Your part brings the motor's torque to the gear that cocks a toy gun's piston. It makes one turn for each shot, 2.4 a second, and passes up to 0.17 N m.

It runs on a 3 mm steel pin. Take heights from the top face of the cocking gear underneath. That gear shares the pin, and has a hexagonal socket 6.1 mm across flats and 8.0 mm deep, open at the top. The driving pinion is acetal: 12 teeth, module 0.5, shift +0.2, 18 mm from the pin, with teeth from -1.25 to 3.85 mm. The case has a thrust boss 5 mm across at 3.9 mm, and nearby ribs leave a radius of 15.8 mm.

The load rises during each draw and then drops at once. The interior is damp. We build 30,000 a year.

Centres of 18 mm at module 0.5 leave 72 teeth for the pair, so this wheel has 60 and the step is 5 to 1. A shift of -0.2 balances the pinion's. The tips reach 15.4 mm, which clears the ribs by 0.4.

At 0.17 N m the tooth force is 0.17 / 0.015 = 11 N. The teeth are 3.4 mm wide and lie wholly within the pinion's. I mould the wheel in unfilled PBT, which runs well on acetal. The force bends the tooth roots at about 11 / (3.4 x 0.5 x 0.42) = 15 MPa, under a third of PBT's strength, so they take the sudden unloading too.

PA6 is tougher, but doesn't suit the damp. It grows by about 0.7% in room air and 2% or more when soaked, which is 0.1 to 0.3 mm at the root radius of 14.3 mm. The pinion's tips clear the roots by only 0.125 mm, and slack on the pins adds 0.1 at most, so a wet PA6 wheel can jam. PBT grows by about 0.2% even when soaked, which is 0.03 mm, and the mesh stays free.

The torque leaves through a hexagon 6 mm across flats and 7.9 mm long. It fills nearly the whole socket, so the flats are lightly loaded and the two gears stay square to each other. It simply drops in at assembly.

The web is thinned to 1.8 mm for even cooling. The hub rises to 3.7 mm, with 0.2 mm of end play under the case's boss. The bore is 3.1 mm.

The model, in CadQuery:

```python
"""Sector wheel, of unfilled PBT: in the damp, PA6 would swell and jam the mesh."""

from math import acos, cos, degrees, pi, radians, sin, tan
import cadquery as cq

DRAFT, RIB_DRAFT = 1.0, 0.6
MODULE, SHIFT, BACKLASH = 0.5, 0.2, 0.06
PIN_BORE = 3.1
HUB_D = 7
SECTOR_WHEEL_Z = 60
SECTOR_WHEEL_AT = 6.9
SECTOR_HEX = 6


def polar(r, angle):
    return (r * cos(radians(angle)), r * sin(radians(angle)))


def waisted(d, z0, z1):
    """A bore cored from both ends, with its size in the middle."""
    end = d / 2 + (z1 - z0) / 2 * tan(radians(RIB_DRAFT))
    return (
        cq.Workplane("XZ")
        .polyline([(0, z0), (end, z0), (d / 2, (z0 + z1) / 2), (end, z1), (0, z1)])
        .close()
        .revolve(360, (0, 0), (0, 1))
    )


def gear_sketch(count, shift, module=MODULE, backlash=BACKLASH):
    """Involute teeth of 20 degrees, the first on +X."""
    pitch, pressure = module * count / 2, radians(20)
    base, tip, root = pitch * cos(pressure), pitch + module * (1 + shift), pitch - module * (1.25 - shift)
    thick = module * (pi / 2 + 2 * shift * tan(pressure)) - backlash

    def half(r):
        roll = acos(min(base / r, 1))
        return degrees(thick / (2 * pitch) + tan(pressure) - pressure - tan(roll) + roll)

    middle, step = (root + tip) / 2, 360 / count
    outline = cq.Workplane("XY").moveTo(*polar(root, -half(root)))
    for k in range(count):
        at = step * k
        outline = (
            outline.threePointArc(polar(middle, at - half(middle)), polar(tip, at - half(tip)))
            .lineTo(*polar(tip, at + half(tip)))
            .threePointArc(polar(middle, at + half(middle)), polar(root, at + half(root)))
            .threePointArc(polar(root, at + step / 2), polar(root, at + step - half(root)))
        )
    return outline.close()


wheel = gear_sketch(SECTOR_WHEEL_Z, -SHIFT).extrude(3.4)

recess_r = (MODULE * SECTOR_WHEEL_Z - 5) / 2
recess = cq.Solid.makeCone(
    recess_r - (3.4 - 1.8) * tan(radians(DRAFT)), recess_r, 3.4 - 1.8, cq.Vector(0, 0, 1.8)
)
wheel = wheel.cut(cq.Workplane(obj=recess))

hub = cq.Workplane("XY", origin=(0, 0, 1.8)).circle((HUB_D + 1) / 2).extrude(3.7 - 1.8)

hex_length = SECTOR_WHEEL_AT + 1
hex_tip = SECTOR_HEX - 2 * hex_length * tan(radians(0.5))
hexagon = (
    cq.Workplane("XY")
    .polygon(6, SECTOR_HEX / cos(pi / 6))
    .workplane(offset=-hex_length)
    .polygon(6, hex_tip / cos(pi / 6))
    .loft(ruled=True)
)

wheel = wheel.union(hub).union(hexagon).cut(waisted(PIN_BORE, -SECTOR_WHEEL_AT - 1, 3.7))

result = wheel
```
